Between a slow ring and the hose stem of a pool cleaner sits an idler that passes on the steering torque, up to 0.8 N m at the stem. It turns on a fixed 5.2 mm plastic post, 28 mm from the stem's axis, between a floor and a plate 7.25 mm above it. The stem's gear has 44 outside teeth of module 1, 20 degrees, shifted -0.3, from 1 to 7 mm above the floor; the ring has sectors of inside teeth, 68 to the full circle, shifted +0.3. It runs at 1.9 rpm with pauses, in water that carries sand, and 30,000 are needed a year.

An axis distance of 28 mm leaves 2 × 28 - 44 = 12 teeth. So few would be undercut; a shift of +0.3 prevents this and matches the stem's -0.3 and the ring's +0.3.

At the stem 0.8 N m is 36 N on a tooth. Over the 6 mm of shared face that gives about 24 MPa at the root. Acetal bears this, slides in water without grease and hardly swells. The roots are fully rounded, which lowers the stress, and lie deep, so that sand has somewhere to go.

Ring and stem both push the same way on an idler, so the post takes 73 N, or 2 MPa on its bearing area. The bore is 5.4 mm, for 0.2 mm of play, and leaves 2.2 mm of wall under the teeth. A height of 7 mm leaves 0.25 mm below the plate. Teeth and bore draw straight out of the mould.

The model, in CadQuery:

```python
"""Planet gear, about its own axis; the floor under it is at z = 100."""

import math
import cadquery as cq

PLAY = 0.2  # running clearance of moulded pieces, on the diameter for shafts
TURRET_Z = 100
MODULE = 1
PRESSURE = 20
SHIFT = 0.3
DEDENDUM = 1.4
BACKLASH = 0.24
ROOT_ROUND = 0.6
PLANET = 12
GEAR_TOP = 107
PLANET_AT, POST_D = 180, 5.2


def around(radius, degrees):
    return radius * math.cos(math.radians(degrees)), radius * math.sin(math.radians(degrees))


def half_tooth(teeth, shift, radius, thinner):
    """Half the angle that an involute tooth fills at that radius."""
    alpha = math.radians(PRESSURE)
    roll = math.acos(min(MODULE * teeth / 2 * math.cos(alpha) / radius, 1))
    return math.degrees((math.pi / 2 + 2 * shift * math.tan(alpha) - thinner / MODULE) / teeth + math.tan(alpha) - alpha - math.tan(roll) + roll)


def gear_outline(plane, teeth, shift, phase, thinner=BACKLASH / 2):
    """Involute teeth with fully rounded roots, the first of them centred at phase."""
    pitch = MODULE * teeth / 2
    root, tip = pitch + (shift - DEDENDUM) * MODULE, pitch + (shift + 1) * MODULE
    blend = root + ROOT_ROUND * MODULE
    start = max(blend, pitch * math.cos(math.radians(PRESSURE)))
    halfway = (start + tip) / 2
    foot, waist, crest = (half_tooth(teeth, shift, r, thinner) for r in (start, halfway, tip))
    outline = plane.moveTo(*around(blend, phase - foot))
    for k in range(teeth):
        middle = phase + 360 * k / teeth
        if start - blend > 1e-5:
            outline = outline.lineTo(*around(start, middle - foot))
        outline = (
            outline
            .threePointArc(around(halfway, middle - waist), around(tip, middle - crest))
            .lineTo(*around(tip, middle + crest))
            .threePointArc(around(halfway, middle + waist), around(start, middle + foot))
        )
        if start - blend > 1e-5:
            outline = outline.lineTo(*around(blend, middle + foot))
        outline = outline.threePointArc(around(root, middle + 180 / teeth), around(blend, middle + 360 / teeth - foot))
    return outline.close()


gear = (
    gear_outline(cq.Workplane("XY", origin=(0, 0, TURRET_Z)), PLANET, SHIFT, PLANET_AT)
    .extrude(GEAR_TOP - TURRET_Z)
    .faces(">Z")
    .workplane()
    .hole(POST_D + PLAY)
)

result = gear
```
